Toggle latches hold down the lid and the dust collector's motor head on a sandblast cabinet, and this is the hook that their wire loop pulls on, with about 65 N. The loop is 30 mm wide, of 3.5 mm wire; measured from the wire's centre, the lid's flat 1.5 mm skirt has its inner face 3.5 mm behind, with 5 mm free behind that, and its edge just clears the hook, while the motor head's round skirt, 257 mm across, has its outer face 4.8 mm behind. One design should suit both places, two on each, and the loop must not slip off when it is slack; we use 12,000 a year.

The two skirts lie at different depths behind the wire, but one hook can serve both if its foot goes behind the lid's skirt and in front of the motor head's. The foot is flat, about 20 mm long, and spot-welded. At 14 mm wide it stands off the round skirt by only 0.2 mm at its edges, and it fits easily inside the 30 mm loop.

From the foot the strip turns out to a height of 10 mm and then back in a short lip. The lip covers the full 3.5 mm of the wire, so a slack loop stays hooked. The opening between foot and lip is 7 mm.

The wire pulls about 4.3 mm from the middle of the foot's sheet. In 1.5 mm DC01 that gives 65 × 4.3 / 5.25 mm³ = 53 MPa, which mild steel takes easily.

At 12,000 a year a small blanking die pays. The blank is then folded, and coated after welding.

The model, in build123d:

```python
"""Latch keeper. A J hook; the loop bears on it at y = 0.
z = 0 is the back of the foot: the wire's centre lies at z = 5 on the lid, and at z = 4.8 on the motor head."""

from math import radians, sin, tan
from build123d import *

SHEET = 1.5  # inside bend radii are one thickness throughout
HOOK_WIDTH = 14


def sind(angle):
    return sin(radians(angle))


def tand(angle):
    return tan(radians(angle))


def frame(origin, x, z):
    return Location(Plane(origin, x_dir=x, z_dir=z))


def spot(place, x=0, y=0, z=0):
    """A point of a placed piece, in the product."""
    return (place * Pos(x, y, z)).position


def way(place, x=0, y=0, z=1):
    """A direction of a placed piece, in the product."""
    return spot(place, x, y, z) - spot(place)


def contour(corners):
    """A closed wire through corners (x, y) or (x, y, radius)."""
    points, runs = [Vector(c[0], c[1]) for c in corners], []
    for k, (corner, point) in enumerate(zip(corners, points)):
        back, on = (points[k - 1] - point).normalized(), (points[(k + 1) % len(points)] - point).normalized()
        radius, half = corner[2] if len(corner) > 2 else 0, back.get_angle(on) / 2
        crown = point + (back + on).normalized() * (radius / sind(half) - radius) if radius else None
        runs.append((point + back * (radius / tand(half)), crown, point + on * (radius / tand(half))))
    edges = []
    for k, (start, crown, end) in enumerate(runs):
        if (start - runs[k - 1][2]).length > 1e-5:
            edges.append(Edge.make_line(runs[k - 1][2], start))
        if crown is not None:
            edges.append(Edge.make_three_point_arc(start, crown, end))
    return Wire(edges)


def pad(corners, start, end, at=Location(), mode=Mode.ADD, taper=0):
    """Extrudes an outline between two heights."""
    with BuildSketch(Plane(at).offset(start)) as sketch:
        add(Face(contour(corners)))
    return extrude(sketch.sketch, amount=abs(end - start), dir=way(at) * (end - start), taper=taper, mode=mode)


def strip(path, sheet, radius=None):
    """The section of a folded sheet that lies on the left of a path."""
    points = [Vector(*point) for point in path]
    runs = [(b - a).normalized() for a, b in zip(points, points[1:])]
    near, far, inner = [], [], radius or sheet
    for point, a, b in zip(points, [runs[0], *runs], [*runs, runs[-1]]):
        turn, other = a.cross(b).Z, point + Vector(-a.Y - b.Y, a.X + b.X) * (sheet / (1 + a.dot(b)))
        radii = (0, 0) if abs(turn) < 1e-6 else (inner + sheet, inner) if turn > 0 else (inner, inner + sheet)
        near.append((point.X, point.Y, radii[0]))
        far.append((other.X, other.Y, radii[1]))
    return near + far[::-1]


ALONG_X = frame((0, 0, 0), (0, 1, 0), (1, 0, 0))  # sketch in (y, z)

with BuildPart() as keeper:
    pad(strip([(3.5, 10), (-SHEET, 10), (-SHEET, 0), (20, 0)], SHEET), -HOOK_WIDTH / 2, HOOK_WIDTH / 2, ALONG_X)

result = keeper.part
```
